This is the fixed face that a servo motor's brake disc is pressed against, with 153 N and up to 1 Nm of friction torque on a ring from 29 to 36 mm across. Taking the friction face as z = 0 and the shaft as centre, three spacers 5 mm across with M2.5 screws carry it at radius 21 (90, 210 and 330 degrees), housing posts up to 6 mm wide pass at radius 22 (42, 162 and 282 degrees), two 0.9 mm wires pass at radius 24.2 and -15 degrees, and a turning collar 24 mm across comes through the middle. A wall stands 2.7 mm behind the face, with pockets for the screw heads, inside a bore of 49.6 mm; each of 20,000 motors a year takes one.

A flat plate with holes and notches is a blanking job, and DC01 steel blanks and grinds well. After tumbling, the friction face is ground flat and the plate gets 3 µm of nickel against rust, which would make the disc stick.

It is 1.9 mm thick, which leaves 0.8 mm to the wall, and 48.8 mm across, 0.4 mm clear of the bore all round. The centre hole is 26 mm: 1 mm clear of the collar, yet smaller than the friction ring, so the ring is backed over its full width.

Three notches 7 mm wide clear the posts. They stop at 18.5 mm radius, just outside the ring's 18 mm. A round relief at the rim passes the wires. The 2.7 mm screw holes only have to clamp: 1 Nm shared by three spacers at 21 mm is 16 N each.

CAD program (build123d, mm):

```python
"""Brake plate."""

import math
from build123d import *

BRAKE_LEAD_AT = -15
MAGNET_D = 51.5
PLATE_D, PLATE_T, PLATE_BORE, PLATE_RELIEF_D = 48.8, 1.9, 26, 5
SPACER_R, SPACER_AT = 21, 90
POST_R, POST_AT, POST_NOTCH = 22, 42, 7
M2_5 = (2.7, 2.05, 0.45)


def stadium(r0, r1, width, angles):
    """Radial slots or ribs with round ends; r0 and r1 are the centres of the ends."""
    with BuildSketch() as slots:
        for angle in angles:
            with PolarLocations((r0 + r1) / 2, 1, angle):
                SlotCenterToCenter(r1 - r0, width)
    return slots.sketch


def thirds(first):
    return [first + 120 * k for k in range(3)]


def brake_plate_outline(bore):
    """Notched for the housing's posts and for the brake's cores."""
    with BuildSketch() as outline:
        Circle(PLATE_D / 2)
        add(stadium(POST_R, PLATE_D, POST_NOTCH, thirds(POST_AT)), mode=Mode.SUBTRACT)
        with PolarLocations(MAGNET_D / 2, 1, BRAKE_LEAD_AT):
            Circle(PLATE_RELIEF_D / 2, mode=Mode.SUBTRACT)
        fillet([v for v in outline.vertices() if math.hypot(v.X, v.Y) > PLATE_D / 2 - 0.01 and abs(v.Y) > 0.01], 1.5)
        Circle(bore / 2, mode=Mode.SUBTRACT)
    return outline.sketch


with BuildPart() as plate:
    extrude(brake_plate_outline(PLATE_BORE), amount=PLATE_T)
    with PolarLocations(SPACER_R, 3, SPACER_AT):
        Hole(M2_5[0] / 2)

result = plate.part
```
